This is the half of a robot's split wheel that faces the hull, made 160 times a year. At the wheel's middle plane it meets its mirror image, and the two are joined through a tubed tyre of 330 x 190 mm with a 152 mm bead seat, whose beads lie with their outer faces 73 mm from that plane. Behind it stands a hub with a flange of 124 mm, cut away between the wheel bolts to four arms 24 mm wide, a pilot of 49.6 mm and four M10 threads on a 100 mm circle. The tube's valve, 7 mm thick, comes inward in the middle plane and turns outboard at 60 mm radius; it must not stand in the way of the beads. The tyre holds 0.7 bar, a bump brings 600 N and the drive 40 Nm, in mud and stones. The hull's side is 115 mm from the middle plane.

A deep, thin, round dish in these numbers suits spinning, which needs a former and no press tool. I use 5052-H32 at 2.5 mm, since it spins well and resists the wet, and powder coat it.

The barrel is 152 mm outside for the bead. A flange of 182 mm, with its inner face at 73 mm, stops the bead from walking off. Inside, the barrel leaves 147 mm, so the 124 mm hub flange fits into the dish. The web has a 50 mm hole for the pilot and four 11 mm holes for the wheel bolts.

Four 6.6 mm holes on a 110 mm circle take the M6 screws that join the halves. Their nuts lie in the dish, between the arms of the hub. Even if the air pushed on the whole ring from 152 to 330 mm, that is 4.7 kN, or 1.2 kN a screw. With the wheel off its hub, these screws alone hold the halves, which fly apart if they are slackened under pressure. So a polyester label 18 mm square, "Let the air out first", goes on the coated web beside a nut, in the 21 mm between the nut and an arm of the hub. The screw heads lie on the other side, so I ask the outer half's designer for the same label beside one of them.

For the valve, a notch 10 mm wide and 5.5 mm deep is milled midway between two holes. With its mirror image it makes an 11 mm passage, so nothing stands above the bead seat.

CAD program (CadQuery, mm):

```python
"""Inner rim."""

import cadquery as cq

RIM_D, RIM_T, RIM_FLANGE_D, RIM_DEPTH, RIM_R, RIM_FLARE_R = 152, 2.5, 182, 75.5, 8, 7  # 6 inch bead seat, 0.7 bar
HUB_PILOT_D = 50
VALVE_ANGLE = 22.5
VALVE_NOTCH_R, VALVE_NOTCH_W, VALVE_NOTCH_DEPTH = 58, 10, 5.5
WHEEL_PCD = 100
RIM_PCD = 110  # after coating, a label beside a nut: "Let the air out first"
CLEAR = {3: 3.4, 4: 4.5, 5: 5.5, 6: 6.6, 8: 9, 10: 11}


def rim_half(notch_angle):
    """z = 0 bears on the other half. The valve lies in the notches of both, so that nothing stands in the beads' way."""
    barrel, under = RIM_D / 2, RIM_DEPTH - RIM_T
    inner_r, under_r = RIM_R - RIM_T, RIM_FLARE_R - RIM_T
    rim = (
        cq.Workplane("XZ")
        .moveTo(HUB_PILOT_D / 2, 0)
        .lineTo(barrel - RIM_R, 0)
        .tangentArcPoint((RIM_R, RIM_R))
        .lineTo(barrel, under - under_r)
        .tangentArcPoint((under_r, under_r))
        .lineTo(RIM_FLANGE_D / 2, under)
        .lineTo(RIM_FLANGE_D / 2, RIM_DEPTH)
        .lineTo(barrel - RIM_T + RIM_FLARE_R, RIM_DEPTH)
        .tangentArcPoint((-RIM_FLARE_R, -RIM_FLARE_R))
        .lineTo(barrel - RIM_T, RIM_R)
        .tangentArcPoint((-inner_r, -inner_r))
        .lineTo(HUB_PILOT_D / 2, RIM_T)
        .close()
        .revolve(360, (0, 0, 0), (0, 1, 0))
    )
    for pcd, start, m in ((WHEEL_PCD, 0, 10), (RIM_PCD, 45, 6)):
        rim = rim.cut(
            cq.Workplane("XY")
            .polarArray(pcd / 2, start, 360, 4)
            .circle(CLEAR[m] / 2)
            .extrude(RIM_DEPTH, both=True)
        )
    notch = (
        cq.Workplane("XY")
        .center(barrel, 0)
        .slot2D(2 * (barrel - VALVE_NOTCH_R) + VALVE_NOTCH_W, VALVE_NOTCH_W)
        .extrude(VALVE_NOTCH_DEPTH)
        .rotate((0, 0, 0), (0, 0, 1), notch_angle)
    )
    return rim.cut(notch)


result = rim_half(-VALVE_ANGLE)
```
